Please route a rigid pressure line from a valve box to the hoses of a brush motor. The two ends face opposite ways, so it has to turn back on itself.

Take the tube's end in the box fitting as datum: x toward the thruster duct, y toward the hinge, z away from the deck.

- Box fitting: for 8 mm tube, opening toward -y. The box's face is at y = 14.
- Union: at (255, 139, 32), entered along +y. A 15 mm wide clip holds the tube at y = 104.
- In the way: a supply hose coupling, 36 mm across, stands out of the same face at x = 85, z = 4, as far as y = -70. Its hose goes on from there, down and toward the duct.
- The duct's wall is at x = 297.

Oil at up to 210 bar, 5 l/min, both ways. Both fittings grip 10 mm. Used in sea water; 6 a year.

The hose coupling blocks the direct way, so the line arches over it. From the fitting it goes 70 mm forward, rises 48 mm, then climbs gently across to (229, -70, 95). Where it crosses the coupling it has about 40 mm clear below it. It then drops to the union's line at (255, -54, 32) and runs 193 mm straight back through the clip.

That last leg is 42 mm from the duct's wall, axis to face, and is straight at the clip and the union.

The tube is stainless 316, 8 x 1 mm. Hoop stress at 210 bar is 21 × 8 / 2 = 84 MPa, and 5 l/min flows at 2.9 m/s. All four bends have a 16 mm radius, and the shortest leg still keeps about 19 mm straight between its bends.

The model, in build123d:

```python
"""Upper brush pipe."""

from functools import cache
from math import radians, tan
from build123d import *

DECK_TOP = 270
ROOF_SLOPE = 13.5
ROOF_APEX = 253
DUCT_Y = 184
DUCT_Z = 521
DUCT_TILT = 30
MOTOR_FACE = -122
MOTOR_H = 104
RISER_AT, RISER_L, BANJO_H, BANJO_RING, BANJO_REACH, BANJO_TURNS = [(58, -13), (58, 13)], 56, 16, 1.5, 36, (12, 35)
BOX_X = 433
BOX_Y = 300
BOX_L = 270
BOX_W = 280
BOSS_PROUD = 0.5
LEVEL_A = 51
LEVEL_P = 37
LEVEL_B = 23
RETURN_Y = -76
WHEEL_VALVE = -66
LIFT_VALVE = 12
BRUSH_VALVE = 54
RETURN_X = 108
THRUST_VALVE = (-80, 35)
FRONT_PORTS = [(WHEEL_VALVE, LEVEL_B), (WHEEL_VALVE, LEVEL_A), (LIFT_VALVE, LEVEL_B), (LIFT_VALVE, LEVEL_A), (BRUSH_VALVE, LEVEL_A), (RETURN_X, LEVEL_B)]
SIDE_PORTS = [(RETURN_Y, LEVEL_P), (THRUST_VALVE[1], LEVEL_A)]
PIPE_D = 8
PIPE_WALL = 1
PIPE_BEND = 16
FITTING_L = 24
PIPE_GRIP = 10
PIPE_RUNS = [(42, 319), (27, 297)]  # y and z of the two wheel pipes along the front
BRUSH_RUNS = [(242, 489), (213, 501)]  # x and z of the two brush pipes over the roof
UNION_RUNS, JOGGLE_X = [(34, 331), (17, 303)], (-254, -284, -318)  # y and z of the two wheel pipes at their unions; x of their last three points
CUT = Mode.SUBTRACT


def frame(origin, z_dir, x_dir=(1, 0, 0)):
    return Plane(origin, x_dir=x_dir, z_dir=z_dir).location


def point(place, *at):
    return (place * Pos(*at)).position


ON_DECK = Pos(0, 0, DECK_TOP)
DUCT = Pos(0, DUCT_Y, DUCT_Z) * Rot(DUCT_TILT, 0, 0)
ROOF = Pos(BOX_X, BOX_Y, ROOF_APEX - BOX_X * tan(radians(ROOF_SLOPE))) * Rot(0, ROOF_SLOPE, 0)
BOX = ON_DECK * ROOF * Pos(0, 0, BOSS_PROUD)
BOX_FRONT = frame((0, -BOX_W / 2, 0), (0, -1, 0))  # on each wall of the box, y is the height
BOX_LEFT = frame((-BOX_L / 2, 0, 0), (-1, 0, 0), (0, -1, 0))
PORTS = [BOX_FRONT * Pos(x, h) for x, h in FRONT_PORTS] + [BOX_LEFT * Pos(-y, h) for y, h in SIDE_PORTS]
BANJO_Z = MOTOR_FACE + MOTOR_H + RISER_L + BANJO_RING
BANJOS = [DUCT * Pos(x, y, BANJO_Z + BANJO_H / 2) * Rot(0, 0, turn) for (x, y), turn in zip(RISER_AT, BANJO_TURNS)]


def from_port(index, length):
    """A pipe's end in its fitting on the valve box, and its first corner."""
    return [point(BOX * PORTS[index], 0, 0, z) for z in (FITTING_L - PIPE_GRIP, length)]


def to_banjo(index, length):
    return [point(BANJOS[index], x, 0, 0) for x in (length, BANJO_REACH - PIPE_GRIP)]


def to_union(index):
    return [(JOGGLE_X[0], *PIPE_RUNS[index]), *[(x, *UNION_RUNS[index]) for x in JOGGLE_X[1:]]]


def over_roof(index, *ys):
    x, z = BRUSH_RUNS[index]
    return [(x, y, z) for y in ys]


PIPES = {name: [Vector(p) for p in corners] for name, corners in {
    "Wheel pipe": [*from_port(0, 52), (335, *PIPE_RUNS[0]), *to_union(0)],
    "Wheel return": [*from_port(1, 54), (360, *PIPE_RUNS[1]), *to_union(1)],
    "Brush pipe": [*from_port(4, 84), (500, 76, 505), (268, 76, 552), *over_roof(0, 92, 285)],
    "Brush return": [*from_port(5, 72), (560, 88, 528), (262, 98, 562), *over_roof(1, 112, 305)],
    "Thruster return": [*from_port(6, 56), *to_banjo(0, 170)],
    "Thruster pipe": [*from_port(7, 56), *to_banjo(1, 180)],
}.items()}


def bent(corners, radius, d, wall=0):
    """Tube or wire bent through these corners."""
    with BuildPart() as piece:
        with BuildLine() as path:
            FilletPolyline(*corners, radius=radius)
        with BuildSketch(Plane(corners[0], z_dir=Vector(corners[1]) - Vector(corners[0]))):
            Circle(d / 2)
            if wall:
                Circle(d / 2 - wall, mode=CUT)
        sweep(path=path.wire())
    return piece.part


@cache
def mirrored(piece):
    with BuildPart() as other:
        add(piece.mirror(Plane.YZ))
    return other.part


@cache
def make_pipe(name):
    """A pipe from its end in the valve box."""
    return bent([p - PIPES[name][0] for p in PIPES[name]], PIPE_BEND, PIPE_D, PIPE_WALL)


def make_brush_pipe():
    return make_pipe("Brush pipe")


result = mirrored(make_brush_pipe())
```
